This casing holds a frameless motor and the upper bearing of a vertical spindle running at 8,000 rpm. Heights are from its lower face. The stator, 48 across, lies from 20 to 45, with windings 7 beyond each end and a keyway 4.1 wide and 1 deep; it reacts 0.15 N m. The rotor gap is only 0.5. The bearing, 26 × 8, lies from 55.6 to 63.6, under a wave washer 1.4 high. A shaft seal 10 × 19 × 7 sits above, from 72. A plate 8 thick with a 44 bore and four M4 screws on a 57 circle carries the casing at height 59. A sealing ring of 32 bore and 40 outside, with a body 4.5 high, sits on the casing, level with the top of that plate. Below, an end cap 68 across fits the stator's bore, with four M4 screws on the same circle. Eight motor leads leave near the bottom, and an earth lug is needed. The shaft is earthed through its bearings. Solvent vapour is possible. 200 a year.

With a 0.5 rotor gap, stator and bearing must share one axis. I turn the casing from 6061 and cut both bores in one chucking from below.

The stator bore is 48.04, which leaves room for adhesive, and ends on a shoulder at 45. A relief there takes the stack's edge and spare glue. A set screw through the side enters the keyway, so torque does not rest on the bond alone: 0.15 N m at radius 24 is about 6 N.

Outside, the 68 body stops at 59 under the plate. A 43.96 pilot centres it there, a 32 step carries the sealing ring, and a 24 boss holds the shaft seal with 2.5 of wall.

A flat 33 from the axis gives the set screw's hole a square start and the earth lug a seat; the lug's place stays bare when the part is anodised, and so does the bearing's bore, through which the shaft is earthed. An 8 wide slot, open at the lower face, lets the leads out.

CAD program (OpenSCAD, mm):

```openscad
// Motor housing.

$fn = 96;
eps = 0.01;

THREAD = 4;  // M4
PITCH = 0.7;
TAP_DRILL = 3.3;
DRILL_POINT = 118;
BREAK = 0.5;  // chamfer on machined edges
RELIEF_W = 1.5;  // at the shoulders of seats
RELIEF_DEPTH = 0.2;

PLATE_T = 8;
MOTOR_D = 68;
MOTOR_L = 59;
MOTOR_PCD = 57;
MOTOR_THREAD = 11;
PILOT_D = 44;
PILOT_TOP = MOTOR_L + PLATE_T;
PILOT_PLAY = 0.04;
V_RING_D = 32;
V_RING_BODY = 4.5;
BOSS_D = 24;
BOSS_H = 12.5;
BOSS_BORE = 11;
UPPER_SEAL_D = 19;  // a seal 10 x 19 x 7 in the boss keeps vapour from bearing, motor and electrics
SIDE_FLAT_X = 33;
SIDE_FLAT_H = 44;
MOTOR_EARTH_Z = 22;
STATOR_SCREW_Z = 37;
LEAD_SLOT = 8;
LEAD_Z = 7;
LEAD_ANGLE = 240;
STATOR_D = 48;
STATOR_L = 25;
STATOR_Z = 20;
STATOR_RIM = 1.5;
WINDING_H = 7;
BOND = 0.04;  // play of a bonded seat
UPPER_BEARING_D = 26;
POCKET_Z = PILOT_TOP - 2;
LIP_SEAL_W = 7;
MOTOR_TOP = PILOT_TOP + BOSS_H;
STATOR_TOP = STATOR_Z + STATOR_L;
WINDING_TOP = STATOR_TOP + WINDING_H + 2;
UPPER_SEAL_Z = MOTOR_TOP - BREAK - LIP_SEAL_W;

// [diameter, top]
MOTOR_STEPS = [
    [MOTOR_D, MOTOR_L],
    [PILOT_D - PILOT_PLAY, PILOT_TOP],
    [V_RING_D, PILOT_TOP + V_RING_BODY],
    [BOSS_D, MOTOR_TOP]
];

// [diameter, bottom, top]
MOTOR_BORES = [
    [STATOR_D + BOND, 0, STATOR_TOP],
    [STATOR_D - 2 * STATOR_RIM, STATOR_TOP, WINDING_TOP],
    [UPPER_BEARING_D, WINDING_TOP, POCKET_Z]
];

// A blind tapped hole, down from z = 0, drilled three pitches deeper than its thread.
module tapped(d, depth) {
    core = TAP_DRILL / 2;
    drilled = depth + 3 * PITCH;
    rotate_extrude()
        polygon([
            [0, eps], [d / 2, eps], [d / 2, -depth], [core, -depth],
            [core, -drilled], [0, -drilled - core / tan(DRILL_POINT / 2)]
        ]);
}

// Half section of a step, chamfered at both ends.
module step_profile(d, height) {
    r = d / 2;
    polygon([
        [0, 0], [r - BREAK, 0], [r, BREAK],
        [r, height - BREAK], [r - BREAK, height], [0, height]
    ]);
}

// Half section of a bore, chamfered at its mouth below.
module bore_profile(d, bottom, top) {
    r = d / 2;
    polygon([
        [0, bottom - eps], [r + BREAK + eps, bottom - eps],
        [r, bottom + BREAK], [r, top], [0, top]
    ]);
}

module turned_housing() {
    rotate_extrude($fn = 192)
        difference() {
            for (s = MOTOR_STEPS) step_profile(s[0], s[1]);
            for (b = MOTOR_BORES) bore_profile(b[0], b[1], b[2]);

            // takes the stack's edge and spare adhesive
            translate([0, STATOR_TOP - RELIEF_W])
                square([(STATOR_D + BOND) / 2 + RELIEF_DEPTH, RELIEF_W]);

            // ISO 6194 seat, H8
            polygon([
                [0, UPPER_SEAL_Z], [UPPER_SEAL_D / 2, UPPER_SEAL_Z],
                [UPPER_SEAL_D / 2, MOTOR_TOP - BREAK],
                [UPPER_SEAL_D / 2 + BREAK + eps, MOTOR_TOP + eps],
                [0, MOTOR_TOP + eps]
            ]);
            translate([0, -eps])
                square([BOSS_BORE / 2, MOTOR_TOP + 2 * eps]);
        }
}

difference() {
    turned_housing();

    // left bare, for the earth lug
    translate([SIDE_FLAT_X, -MOTOR_D / 2, -eps])
        cube([MOTOR_D, MOTOR_D, SIDE_FLAT_H + eps]);

    for (z = [MOTOR_EARTH_Z, STATOR_SCREW_Z])
        translate([0, 0, z])
            rotate([0, 90, 0])
                cylinder(d = 4, h = SIDE_FLAT_X + eps);

    // tapped holes in both ends
    for (a = [0 : 90 : 270])
        rotate([0, 0, a])
            translate([MOTOR_PCD / 2, 0, 0]) {
                translate([0, 0, MOTOR_L]) tapped(THREAD, MOTOR_THREAD);
                rotate([180, 0, 0]) tapped(THREAD, MOTOR_THREAD);
            }

    // slot for the leads
    rotate([0, 0, LEAD_ANGLE])
        rotate([90, 0, 90])
            linear_extrude(height = MOTOR_D)
                hull()
                    for (y = [-LEAD_Z, LEAD_Z])
                        translate([0, y]) circle(d = LEAD_SLOT);
}
```
